This is the central shell of a micro servo. It carries the motor, the position sensor and the lower ends of the gear axes. Heights are from the servo's base; x runs from the output axis toward the motor; sizes in mm.
- Outline 22.5 × 12 from x −6, heights 5.2 to 15.8. Covers with 0.9 walls locate on both ends.
- Motor 8 (along x) × 10 × 12, axis x 11.5, front face at 14.9, bush 4 × 0.6; glued in.
- Potentiometer 9 × 4, x 0, front face at 14.9, key 1.2 × 0.4 toward −x, shaft 1.4; a 1.4 × 3.5 screw with a 3.6 head retains it.
- Steel pin, 1 across, x 6, from 13.2 up.
- Gear on the pin: 9.42 across, heights 16.05 to 16.75. Gear on the shaft: rests at 17.05.
- Tooth forces reach 40 N.
- Four 1 mm through-screws, 1.25 from the sides.
- Circuit board, top at 2.7, to be kept down.
- 200,000 a year.

One moulding holds all three axes, so their centres come from one tool. PA6 suits it because the walls fall to 0.85 mm beside the motor and about 0.6 mm at the screws.

A 0.9 mm deck closes the top, and the pockets open downward, with draft except at the potentiometer's press fit. The motor's pocket has 0.15 mm of play a side at its mouth and about 0.07 at the deck, and its bush centres in a 4.03 mm seat. The potentiometer's pocket is 8.95 mm, a light press, with a slot for the key. The screw's boss stops 0.1 mm short of the potentiometer's back, so the head clamps it.

The pin's hole is 0.97 mm and runs 2.8 mm deep in a solid bridge between the pockets. A boss lengthens the shaft's 1.43 mm bearing up to 17.05 mm; its side is cut flat to clear the first wheel.

A lip 0.8 mm high locates the gear cover, and is open for 6 mm beside that wheel. Four ribs reach down to 2.9 mm, locate the bottom cover and keep the board down with 0.2 mm of play.

CAD program (build123d, mm):

```python
"""Middle case."""

from functools import cache
from math import atan2, degrees, radians, tan
from build123d import *

UP = (Align.CENTER, Align.CENTER, Align.MIN)
DRAFT = 0.5
LENGTH = 22.5
WIDTH = 12
AXIS_FROM_END = 6
CASE_X = LENGTH / 2 - AXIS_FROM_END
CABLE_END, MOTOR_END = -AXIS_FROM_END, LENGTH - AXIS_FROM_END
LOW_SEAM, TOP_SEAM = 5.2, 15.8
CORNER_R = 0.7
SEAM_BREAK = 0.1
WALL = 0.9
SHELL_PLAY = 0.05  # a side, where one shell locates in the next
END_PLAY = 0.05  # at each thrust face
RUN_PLAY = 0.03
SEAT_PLAY = 0.03
PRESS = 0.03
POT_PRESS = 0.05
LEAD_IN = 0.3
SMALL_LEAD_IN = 0.2
DECK_Z = TOP_SEAM - WALL
LIP_T, LIP_H, LIP_GAP = 0.8, 0.8, 6  # the lip's upper half is its lead-in; it is open beside the first wheel
POCKET_DEPTH, POCKET_WALL, MOTOR_PLAY = 2.8, 0.7, 0.15
BAY_END = 10.6
PAD_D, PAD_H = 2.8, 0.2  # thrust pad under the first gear
REST_D, REST_CUT = 3.6, 1.1  # boss that bears the potentiometer shaft and the second gear, flat toward the first wheel
CORING_X, CORING_Y, CORING_R = (3, 7), (1.4, 4.95), 0.45
POT_SCREW_AT, POT_PILOT_D, POT_PILOT_DEPTH, POT_BOSS_D, POT_BOSS_GAP = (5.2, -2.3), 1.1, 4, 2.8, 0.1
RIB_T, RIB_W, SIDE_RIB_X = 0.7, 0.8, 7.5
BACK_PLAY = 0.2  # between the board's top and the ribs
SCREW_INSET, POST, GROOVE_W, GROOVE_L = 1.25, 2.5, 1.25, 2
SCREW_HOLE_D = 1.1
SCREWS = [(x, y) for x in (CABLE_END + SCREW_INSET, MOTOR_END - SCREW_INSET) for y in (SCREW_INSET - WIDTH / 2, WIDTH / 2 - SCREW_INSET)]
PIN_X, MOTOR_X = 6, 11.5
PIN_D = 1
PIN_Z = 13.2
FIRST_W = 0.7
WHEEL_GAP = 0.35
FIRST_Z = TOP_SEAM + PAD_H + END_PLAY
SECOND_Z = FIRST_Z + FIRST_W + WHEEL_GAP
MOTOR_D = 10
MOTOR_FLATS = 8
BUSH_D = 4
POT_D = 9
POT_L = 4
POT_KEY_W, POT_KEY_L = 1.2, 0.4
POT_SHAFT_D = 1.4
BOARD_T = 0.8
BOARD_Z = 1.9
BOARD_TOP = BOARD_Z + BOARD_T


def at_height(z):
    return Plane.XY.offset(z)


def drafted(outline, z, depth, end_r=0):
    """A prism that starts as the outline at height z, narrows by the draft and may end in a rounded edge."""
    with BuildPart() as prism:
        extrude(at_height(z) * outline, depth, dir=(0, 0, 1))
        sides = prism.faces().filter_by(Plane.XY, reverse=True)
        draft(sides, at_height(z), DRAFT if depth > 0 else -DRAFT)
        if end_r:
            fillet(prism.edges().group_by(Axis.Z)[-1 if depth > 0 else 0], end_r)
    return prism.part


def case_outline():
    with BuildSketch() as outline:
        with Locations((CASE_X, 0)):
            RectangleRounded(LENGTH, WIDTH, CORNER_R)
    return outline.sketch


def corner_blocks(size, where=SCREWS):
    """Squares that reach size in from the case's corners, rounded about the screws."""
    with BuildSketch() as blocks:
        with Locations([(CABLE_END if x < 0 else MOTOR_END, WIDTH / 2 * (1 if y > 0 else -1)) for x, y in where]):
            RectangleRounded(2 * size, 2 * size, size - SCREW_INSET)
    return blocks.sketch


def room_outline(play=0):
    """The inside of a shell at its seam, between the four screw posts."""
    with BuildSketch() as room:
        with Locations((CASE_X, 0)):
            Rectangle(LENGTH - 2 * (WALL + play), WIDTH - 2 * (WALL + play))
        add(corner_blocks(POST + play), mode=Mode.SUBTRACT)
    return room.sketch


def motor_outline(grow=0):
    with BuildSketch() as outline:
        Circle(MOTOR_D / 2 + grow)
        Rectangle(MOTOR_FLATS + 2 * grow, 2 * MOTOR_D, mode=Mode.INTERSECT)
    return outline.sketch


def board_bay(play=0):
    """The room under the deck from the cable end to the motor."""
    with BuildSketch() as bay:
        add(room_outline(play))
        with Locations((BAY_END - play, 0)):
            Rectangle(LENGTH, WIDTH, align=(Align.MIN, Align.CENTER), mode=Mode.SUBTRACT)
    return bay.sketch


def motor_bay():
    """The motor's pocket at the lower seam. Two case screws pass so close that they run in open grooves."""
    with BuildSketch() as bay:
        with Locations((MOTOR_X, 0)):
            add(motor_outline(MOTOR_PLAY))
        for x, y in SCREWS[2:]:
            toward = degrees(atan2(y, x - MOTOR_X))
            with Locations(Location((x, y), toward) * Pos(-GROOVE_L / 2, 0)):
                SlotCenterToCenter(GROOVE_L, GROOVE_W)
    return bay.sketch


def lead_in(d, z, way=1, size=LEAD_IN, at=(0, 0)):
    """The cone that chamfers the mouth of a bore at height z; the bore runs toward way."""
    with BuildPart() as cone:
        with Locations(Plane((*at, z), z_dir=(0, 0, way))):
            Cone(d / 2 + size, d / 2, size, align=UP)
    return cone.part


def screw_holes(narrow_z, wide_z):
    """The four clearance holes, drafted toward the shell's open side."""
    depth = abs(wide_z - narrow_z)
    with BuildPart() as holes:
        with Locations([Plane((x, y, narrow_z), z_dir=(0, 0, wide_z - narrow_z)) for x, y in SCREWS]):
            Cone(SCREW_HOLE_D / 2, SCREW_HOLE_D / 2 + depth * tan(radians(DRAFT)), depth, align=UP)
    return holes.part


@cache
def middle_case_skin():
    with BuildPart() as skin:
        extrude(at_height(LOW_SEAM) * case_outline(), TOP_SEAM - LOW_SEAM, taper=DRAFT)
        chamfer(skin.edges().group_by(Axis.Z)[-1], SEAM_BREAK / 2)
        # A lip round each end locates the gear cover
        extrude(at_height(TOP_SEAM) * room_outline(SHELL_PLAY), LIP_H / 2)
        loft([at_height(TOP_SEAM + LIP_H / 2) * room_outline(SHELL_PLAY), at_height(TOP_SEAM + LIP_H) * room_outline(LEAD_IN)], ruled=True)
        with BuildSketch(at_height(TOP_SEAM)):
            add(room_outline(SHELL_PLAY + LIP_T))
            with Locations((PIN_X, 0)):
                Rectangle(LIP_GAP, WIDTH)
        extrude(amount=LIP_H, mode=Mode.SUBTRACT)
        with Locations((PIN_X, 0, TOP_SEAM)):
            Cylinder(PAD_D / 2, PAD_H, align=UP)
        with BuildSketch(at_height(TOP_SEAM)):
            Circle(REST_D / 2)
            with Locations((REST_CUT, 0)):
                Rectangle(REST_D, REST_D, align=(Align.MIN, Align.CENTER), mode=Mode.SUBTRACT)
        extrude(amount=SECOND_Z - END_PLAY - TOP_SEAM)
        with Locations((PIN_X, 0, PIN_Z)):
            Cylinder((PIN_D - PRESS) / 2, TOP_SEAM + PAD_H - PIN_Z, align=UP, mode=Mode.SUBTRACT)
        add(lead_in(PIN_D - PRESS, TOP_SEAM + PAD_H, -1, at=(PIN_X, 0)), mode=Mode.SUBTRACT)
    return skin.part


def locating_ribs(overlap):
    """Four ribs that enter the bottom cover and hold the board down; overlap runs them into the wall."""
    wall_y, wall_x, post_y = WIDTH / 2 - WALL + overlap, CABLE_END + WALL - overlap, WIDTH / 2 - POST + overlap
    with BuildSketch() as ribs:
        with Locations((SIDE_RIB_X, wall_y)):
            Rectangle(RIB_W, RIB_T + overlap, align=(Align.CENTER, Align.MAX))
        with Locations((wall_x, post_y)):
            Rectangle(RIB_T + overlap, RIB_W + overlap, align=(Align.MIN, Align.MAX))
        mirror(about=Plane.XZ)
    return ribs.sketch


def motor_mouth(way):
    """The chamfer of the motor's pocket at the lower seam; the pocket runs toward way."""
    with BuildPart() as mouth:
        with BuildSketch(Plane((MOTOR_X, 0, LOW_SEAM), x_dir=(1, 0, 0), z_dir=(0, 0, way))):
            add(motor_outline(MOTOR_PLAY + LEAD_IN))
        extrude(amount=2 * LEAD_IN, taper=45)
    return mouth.part


def coring_outline(from_y):
    """What is left beside the walls of the two pockets, outward of from_y."""
    with BuildSketch() as coring:
        with Locations((CORING_X[0], from_y)):
            Rectangle(CORING_X[1] - CORING_X[0], CORING_Y[1] - from_y, align=Align.MIN)
        Circle(POT_D / 2 + POCKET_WALL, mode=Mode.SUBTRACT)
        with Locations((MOTOR_X, 0)):
            add(motor_outline(MOTOR_PLAY + POCKET_WALL), mode=Mode.SUBTRACT)
        offset(amount=-CORING_R, kind=Kind.INTERSECTION)
        offset(amount=CORING_R)
    return coring.sketch


pocket_z, boss_z = DECK_Z - POCKET_DEPTH, DECK_Z - POT_L + POT_BOSS_GAP
with BuildPart() as case:
    add(middle_case_skin())
    add(drafted(board_bay() - locating_ribs(WALL / 2), LOW_SEAM, pocket_z - LOW_SEAM), mode=Mode.SUBTRACT)
    add(drafted(motor_bay(), LOW_SEAM, DECK_Z - LOW_SEAM), mode=Mode.SUBTRACT)
    add(motor_mouth(1), mode=Mode.SUBTRACT)
    extrude(at_height(BOARD_TOP + BACK_PLAY) * locating_ribs(-SHELL_PLAY), LOW_SEAM - BOARD_TOP - BACK_PLAY)
    chamfer(case.edges().group_by(Axis.Z)[0], SMALL_LEAD_IN)
    # Keyed pocket of the potentiometer, and coring between it and the motor
    with BuildSketch(at_height(pocket_z)):
        Circle((POT_D - POT_PRESS) / 2)
        with Locations((-POT_D / 2, 0)):
            Rectangle(2 * POT_KEY_L + SEAT_PLAY, POT_KEY_W + SEAT_PLAY)
    extrude(amount=POCKET_DEPTH, mode=Mode.SUBTRACT)
    add(lead_in(POT_D - POT_PRESS, pocket_z), mode=Mode.SUBTRACT)
    add(drafted(coring_outline(CORING_Y[0]), pocket_z, POCKET_DEPTH), mode=Mode.SUBTRACT)
    add(drafted(coring_outline(POT_BOSS_D / 2 + POT_BOSS_GAP - POT_SCREW_AT[1]), pocket_z, POCKET_DEPTH).mirror(Plane.XZ), mode=Mode.SUBTRACT)
    # The screw's boss ends short of the potentiometer's back, so that the head bears on that
    with BuildSketch(at_height(boss_z)):
        with Locations(POT_SCREW_AT):
            Circle(POT_BOSS_D / 2)
        Circle((POT_D - POT_PRESS) / 2, mode=Mode.SUBTRACT)
    extrude(amount=pocket_z + LEAD_IN - boss_z)
    add(lead_in(POT_D - POT_PRESS, boss_z, size=SMALL_LEAD_IN), mode=Mode.SUBTRACT)
    with Locations((*POT_SCREW_AT, boss_z)):
        Cone(POT_PILOT_D / 2, POT_PILOT_D / 2 - POT_PILOT_DEPTH * tan(radians(DRAFT)), POT_PILOT_DEPTH, align=UP, mode=Mode.SUBTRACT)
    add(lead_in(POT_PILOT_D, boss_z, size=SMALL_LEAD_IN, at=POT_SCREW_AT), mode=Mode.SUBTRACT)
    # Bearing of the potentiometer shaft, seat of the motor's bush
    with BuildSketch(at_height(DECK_Z)):
        Circle((POT_SHAFT_D + RUN_PLAY) / 2)
        with Locations((MOTOR_X, 0)):
            Circle((BUSH_D + SEAT_PLAY) / 2)
    extrude(amount=SECOND_Z - DECK_Z, mode=Mode.SUBTRACT)
    add(lead_in(POT_SHAFT_D + RUN_PLAY, DECK_Z), mode=Mode.SUBTRACT)
    add(lead_in(BUSH_D + SEAT_PLAY, DECK_Z, at=(MOTOR_X, 0)), mode=Mode.SUBTRACT)
    add(screw_holes(TOP_SEAM, LOW_SEAM), mode=Mode.SUBTRACT)

result = case.part
```
